This closure keeps grease in and rock dust out at each end of a crusher jaw's bearing barrel, and limits the bearing's outer ring to 0.3 mm of end play. Measured outward from the barrel's end face, which is 390 mm across with six M12 threads on a 178 mm radius and carries a 0.5 mm gasket, the outer ring's face lies at -31 mm in a 320 H7 bore, with rolling parts inside 142 mm radius; a seal ring turning at 331 rpm has a 206 mm body, a flange face at 22 mm, and two lips that reach back from it to 14 mm, each 6 mm thick, starting at 115 and 133 mm radius. The machine stands in rain, is greased by hand gun, and 80 pieces are needed a year.

A rubbing seal would wear quickly in rock dust, so the cover forms a labyrinth with the turning ring, and spent grease pushes the dirt out through it. Its bore is 209 mm, and its face has two grooves 9 mm wide and 8 mm deep. That leaves 1.5 mm round the ring's body and lips, and under its flange.

The part is sand-cast in grey iron and turned all over, since nearly every face is a fit or a seal gap. The flange is 20 mm thick, which keeps 12 mm of iron under the grooves.

A 319.9 mm spigot centres the cover in the bearing's bore. It is 31.2 mm long; less the 0.5 mm gasket it reaches 30.7 mm in, and stops 0.3 mm from the outer ring. Its wall is 14 mm thick, so its inside, at 146 mm radius, clears the rolling parts.

Six 13.5 mm holes take the bolts.

The part in CadQuery (millimetres):

```python
"""Barrel cover. The spigot locates the jaw bearing."""

import cadquery as cq

COVER_BOLTS = 6
COVER_CIRCLE = 178
GASKET, END_PLAY = 0.5, 0.3
SHOULDER = 14  # what bears on a bearing's outer ring
BEARING_OD = 320
JAW_BEARING_X = 350
JAW_BEARING_W = 112
JAW_RING_D = 206
SEAL_GAP = 1.5
LIP_RS, LIP, LIP_HEIGHT = (115, 133), 6, 8  # the jaw ring's lips, which run in grooves of the barrel cover
JAW_HALF, BARREL_R, BARREL_COVER = 493, 195, 20
COVER_BOLT_D = 12
CLEAR = {12: 13.5, 16: 17.5, 20: 22, 24: 26}
COVER_ANGLES = [360 / COVER_BOLTS * (k + 0.5) for k in range(COVER_BOLTS)]


def turned(outline):
    """An outline of (radius, z), revolved about z."""
    return cq.Workplane("XZ").polyline(outline).close().revolve(360, (0, 0, 0), (0, 1, 0))


def groove(radii, zs):
    """The outline of a square groove."""
    return [(radii[0], zs[0]), (radii[1], zs[0]), (radii[1], zs[1]), (radii[0], zs[1])]


def ring(outside, inside, grooves=()):
    """Revolved between two outlines that both rise in z, less its grooves."""
    body = turned(outside + inside[::-1])
    for outline in grooves:
        body = body.cut(turned(outline))
    return body


def barrel_cover_section():
    """Outside and inside, each from the spigot's tip up, and the labyrinth grooves of the face; z = 0 is the flange's seat."""
    tip, spigot = JAW_BEARING_X + JAW_BEARING_W + END_PLAY - JAW_HALF - GASKET, BEARING_OD / 2 - 0.05
    bore, floor = JAW_RING_D / 2 + SEAL_GAP, BARREL_COVER - LIP_HEIGHT
    outside = [(spigot - 1, tip), (spigot, tip + 2), (spigot, 0), (BARREL_R, 0), (BARREL_R, BARREL_COVER - 2), (BARREL_R - 2, BARREL_COVER)]
    inside = [(spigot - SHOULDER, tip), (spigot - SHOULDER, -3), (spigot - SHOULDER - 3, 0), (bore, 0), (bore, BARREL_COVER)]
    return outside, inside, [groove((r - SEAL_GAP, r + LIP + SEAL_GAP), (floor, BARREL_COVER + 1)) for r in LIP_RS]


result = (
    ring(*barrel_cover_section())
    .copyWorkplane(cq.Workplane("XY", origin=(0, 0, BARREL_COVER)))
    .polarArray(COVER_CIRCLE, COVER_ANGLES[0], 360, COVER_BOLTS)
    .hole(CLEAR[COVER_BOLT_D])
)
```
